Bolted to a machine slide, this half of a preloaded ball nut carries 10 kN either way. Take the flange's seat on the slide as datum. Behind it the slide has a 50 mm bore for a g6 pilot 16 mm long; six M8 bolts stand on a 65 mm circle, and the flange is 80 x 12 mm, 62 over flats. Balls of 6 mm run on a 33 mm circle, 10 mm lead, right-handed, round a 31.5 mm shaft. Three deflectors, 14 x 31 mm, sit 17, 30.3 and 43.7 mm behind the datum, 120 degrees apart. The second half meets this one at 61 mm, with a socket 43 mm wide and 4 deep and two M3 cone points 2.2 mm past the joint. In front, a wiper of 40.1 x 7.5 mm rests 12 mm from the datum, keyed by two M4 screws. Grease enters by an M6 fitting in the rim. The yearly need is 200.

Slide, balls and second half all locate on this piece, so pilot, track and joint face must run true to each other. It is turned from 31CrMoV9; windows, track, bolt holes and tapped holes are cut before nitriding, then pilot and joint face are ground and the track is lapped.

The pilot is 49.98 mm and the body behind it 49.7, so only the pilot touches the slide's bore. The bore is 34.5 mm, 1.5 mm clear of the shaft all round, with 1.5 mm chamfers that blunt the ends of the track. Beside each window the track widens to 6.35 mm over 15 degrees, so that a ball takes up its load gradually.

Even at a window about 600 mm² of wall is left: 10,000 / 600 = 17 N/mm². A spigot of 42.9 mm enters the socket with 0.1 mm of play, which lets each half centre on its own balls. It carries two dimples for the cone points, drilled once the halves are set, so the spigot is masked from nitriding. A collar 7 mm long in front of the flange houses the wiper.

The part in CadQuery (millimetres):

```python
"""Flanged nut. z counts from the front of the collar towards the second half; the flange's seat on the slide is at z = 19."""

from math import cos, pi, radians, sin, sqrt
import cadquery as cq

LEAD = 10
BALL_D, BALL_CIRCLE_D = 6, 33
ARCH_R, CONTACT_ANGLE = 3.17, 45  # gothic arch, 0.528 of the ball
CONTACT_CLIMB = 5  # the helix and the working thrust move the contact so many degrees up the flank
FLANK_PLAY = 0.018  # along the screw: each ball bears at two points, clear of the other flanks
ROOT_R = 2.5
ARCH_RADIAL = (ARCH_R - BALL_D / 2) * cos(radians(CONTACT_ANGLE - CONTACT_CLIMB))
ARCH_AXIAL = (ARCH_R - BALL_D / 2) * sin(radians(CONTACT_ANGLE - CONTACT_CLIMB)) - FLANK_PLAY
ARCH_TIP, ARCH_SIDE = sqrt(ARCH_R**2 - ARCH_AXIAL**2) - ARCH_RADIAL, sqrt(ARCH_R**2 - ARCH_RADIAL**2) - ARCH_AXIAL
CIRCUITS = 3
RELIEF_W, RELIEF_DEPTH = 2.5, 0.3  # DIN 509 grinding relief without its radii
EDGE = 0.4
BREAK = 0.2
FILLET = 0.6
COLLAR_L, FLANGE_D, FLANGE_T, FLATS = 7, 80, 12, 62
FLANGE_BACK = COLLAR_L + FLANGE_T
BOLT_D, BOLT_CIRCLE_D, BOLT_ANGLES = 9, 65, (45, 90, 135, 225, 270, 315)
PILOT_D, PILOT_L, BODY_D = 50 - 0.02, 16, 49.7  # g6 pilot
SEAM = 80
PILOT_END = FLANGE_BACK + PILOT_L
BORE_D, BORE_CHAMFER = 34.5, 1.5  # the chamfers blunt the ends of the track
PORT_D = 6
PORT_DEPTH = 8
PORT_ANGLE = 247.5
PASSAGE_D = 5
PORT_Z = COLLAR_L + FLANGE_T / 2
SOCKET_D, SOCKET_L, SPIGOT_PLAY = 43, 4, 0.1  # the play lets each half centre on its own balls
SPIGOT_D, SPIGOT_END = SOCKET_D - SPIGOT_PLAY, SEAM + SOCKET_L - BREAK
LOCK_D = 3
LOCK_ANGLES = (96, 276)
LOCK_Z = 2.2
LOCK_PITCH = 0.5
DIMPLE_D, DIMPLE_PILOT = LOCK_D - LOCK_PITCH, 1  # spotted into the spigot through the tapped holes once the drag is set
WINDOW_W, WINDOW_L, WINDOW_SLANT = 14, 31, 30
WINDOW_Z, WINDOW_ANGLE = 36, 185
WINDOW_STEP = LEAD + LEAD / CIRCUITS
THROAT_W, THROAT_R = 18, 5.5  # under two seats the window narrows, and leaves a wall to the next circuit
THROAT_H = 10
SEAT_H = 19
CHANNEL_D = 6.35
RETURN_ANGLE = 45
LIFT = 2.4
MOUTH_ANGLE, LEAD_IN = 47, 15  # from each mouth the track tapers from the channel's size to the ball's
RECESS_D = 40.5
FRONT_RECESS = 7
SCREW_D, SCREW_L, SCREW_MOUTH, SCREW_Z = 4, 6, 4.8, 3.5
FRONT_SCREWS = (PORT_ANGLE - 180, PORT_ANGLE)


def radial(z, angle, r=0):
    """A place at radius r whose z points outward and whose x runs along the screw."""
    return cq.Location((0, 0, 0), (0, 0, 1), angle) * cq.Location(cq.Plane((r, 0, z), (0, 0, 1), (1, 0, 0)))


def windows(first):
    """Height and angle of each window of a nut half."""
    return [(first + i * WINDOW_STEP, WINDOW_ANGLE + i * 360 / CIRCUITS) for i in range(CIRCUITS)]


def track_phase(first):
    """Height at which the track passes angle 0: each window is centred on a crest."""
    return (first + LEAD / 2 - LEAD * WINDOW_ANGLE / 360) % LEAD


def track_angle(z, phase):
    return (z - phase) * 360 / LEAD


def along_track(z, phase):
    """Screws a thing from angle 0 along the track to the height z."""
    return cq.Location((0, 0, z), (0, 0, 1), track_angle(z, phase))


def ball_centre(angle):
    """A point of the closed circuit, in its window's frame: helix outside the window, S-curve over the crest inside."""
    t = max(-1, min(1, angle / RETURN_ANGLE))
    r = BALL_CIRCLE_D / 2 + LIFT * (1 - abs(t) ** 3) ** 2
    return cq.Vector(LEAD * (angle / 360 - sin(t * pi / 2) / 2), -r * sin(radians(angle)), r * cos(radians(angle)))


def across_circuit(angle):
    """The plane square to the balls' way."""
    heading = ball_centre(angle + 0.1) - ball_centre(angle - 0.1)
    return cq.Plane(ball_centre(angle), cq.Vector(0, 0, 1).cross(heading), heading)


def track_section():
    """The shaft's and the nut's gothic arch, face to face."""
    r = BALL_CIRCLE_D / 2
    arch = (
        cq.Workplane()
        .moveTo(r - ARCH_TIP, 0)
        .radiusArc((r, ARCH_SIDE), ARCH_R)
        .radiusArc((r + ARCH_TIP, 0), ARCH_R)
        .radiusArc((r, -ARCH_SIDE), ARCH_R)
        .radiusArc((r - ARCH_TIP, 0), ARCH_R)
        .close()
    )
    return cq.Sketch().face(arch.val()).vertices("<X or >X").fillet(ROOT_R)


def one_turn(section):
    path = cq.Wire.makeHelix(LEAD, LEAD, BALL_CIRCLE_D / 2)
    return cq.Workplane("XZ").placeSketch(section).sweep(path, isFrenet=True).val()


def track(section, start, end, phase):
    """The turns of the ball track from start to beyond end."""
    turn = one_turn(section)
    return [turn.moved(along_track(z, phase)) for z in range(start, round(end) + BALL_D, LEAD)]


def flanged_outlines():
    """(r, z) of the outside, the inside and the rounded corners, from the collar."""
    pilot, rim, body, spigot, bore, recess = PILOT_D / 2, FLANGE_D / 2, BODY_D / 2, SPIGOT_D / 2, BORE_D / 2, RECESS_D / 2
    outside = [(pilot - EDGE, 0), (pilot, EDGE), (pilot, COLLAR_L), (rim - EDGE, COLLAR_L), (rim, COLLAR_L + EDGE),
               (rim, FLANGE_BACK - EDGE), (rim - EDGE, FLANGE_BACK), (pilot - RELIEF_DEPTH, FLANGE_BACK),
               (pilot - RELIEF_DEPTH, FLANGE_BACK + RELIEF_W / 2), (pilot, FLANGE_BACK + RELIEF_W),
               (pilot, PILOT_END), (body, PILOT_END + BREAK), (body, SEAM - BREAK), (body - BREAK, SEAM),
               (spigot + RELIEF_DEPTH, SEAM), (spigot, SEAM + RELIEF_DEPTH), (spigot, SPIGOT_END - BREAK), (spigot - BREAK, SPIGOT_END)]
    inside = [(recess + EDGE, 0), (recess, EDGE), (recess, FRONT_RECESS), (bore + BORE_CHAMFER, FRONT_RECESS),
              (bore, FRONT_RECESS + BORE_CHAMFER), (bore, SPIGOT_END - BORE_CHAMFER), (bore + BORE_CHAMFER, SPIGOT_END)]
    return outside, inside, [(pilot, COLLAR_L), (recess, FRONT_RECESS)]


def throat():
    """The window's outline under its seats."""
    return (
        cq.Sketch()
        .slot(WINDOW_L - WINDOW_W, WINDOW_W, 90 - WINDOW_SLANT)
        .rect(THROAT_W, WINDOW_L, mode="i")
        .vertices("<X or >X")
        .fillet(THROAT_R)
    )


def window():
    """The throat from a height up to the seats, and the slanted oblong from there outward."""
    oblong = (
        cq.Workplane("XY", origin=(0, 0, SEAT_H))
        .slot2D(WINDOW_L, WINDOW_W, 90 - WINDOW_SLANT)
        .extrude(FLATS / 2 - SEAT_H)
    )
    neck = cq.Workplane("XY", origin=(0, 0, THROAT_H)).placeSketch(throat()).extrude(SEAT_H - THROAT_H)
    return oblong.union(neck).val()


def lead_in():
    """The taper in which a ball takes up its load."""
    sections = []
    for share in (-0.4, 0, 0.4, 0.8, 1.2):
        plane = across_circuit(MOUTH_ANGLE + share * LEAD_IN).rotated((0, 0, -90))
        sections.append(cq.Workplane(plane).circle((CHANNEL_D - share * (CHANNEL_D - BALL_D)) / 2).val())
    return cq.Solid.makeLoft(sections)


def nut_half(outside, inside, corners, length, first, screw_z, screw_angles):
    """What both halves have: turned body, ball track, windows, lead-ins and the holes of the wiper screws."""
    outer_corner, inner_corner = [cq.selectors.NearestToPointSelector((r, z, 0)) for r, z in corners]
    profile = (
        cq.Sketch()
        .face(cq.Wire.makePolygon([cq.Vector(r, z, 0) for r, z in outside + inside[::-1]], close=True))
        .vertices(outer_corner + inner_corner)
        .fillet(FILLET)
    )
    turned = cq.Workplane("XZ").placeSketch(profile).revolve(360, (0, 0, 0), (0, 1, 0))
    half = cq.Workplane(obj=turned.val())
    for turn in track(track_section(), -BALL_D, length, track_phase(first)):
        half = half.cut(turn)
    taper = lead_in()
    for tool in (window(), taper, taper.rotate((0, 0, 0), (0, 0, 1), 180)):
        for w in windows(first):
            half = half.cut(tool.moved(radial(*w)))
    return (
        half.pushPoints([radial(screw_z, a, PILOT_D / 2) for a in screw_angles])
        .cskHole(SCREW_D, SCREW_MOUTH, 90, SCREW_L)
    )


bolts = [
    cq.Location((0, 0, 0), (0, 0, 1), a) * cq.Location((BOLT_CIRCLE_D / 2, 0, COLLAR_L), (1, 0, 0), 180)
    for a in BOLT_ANGLES
]
port = radial(PORT_Z, PORT_ANGLE, FLANGE_D / 2)

nut = (
    nut_half(*flanged_outlines(), SPIGOT_END, WINDOW_Z, FRONT_RECESS - SCREW_Z, FRONT_SCREWS)
    .intersect(cq.Workplane().box(FLATS, 2 * FLANGE_D, 3 * SEAM))
    .pushPoints(bolts)
    .cskHole(BOLT_D, BOLT_D + 2 * EDGE, 90, FLANGE_T)
    .pushPoints([port])
    .cskHole(PORT_D, PORT_D + 2 * EDGE, 90, PORT_DEPTH)
    .pushPoints([port])
    .hole(PASSAGE_D, FLANGE_D / 2)
    .pushPoints([radial(SEAM + LOCK_Z, a, SPIGOT_D / 2) for a in LOCK_ANGLES])
    .cskHole(DIMPLE_PILOT, DIMPLE_D, 90, DIMPLE_PILOT)
)

result = nut
```
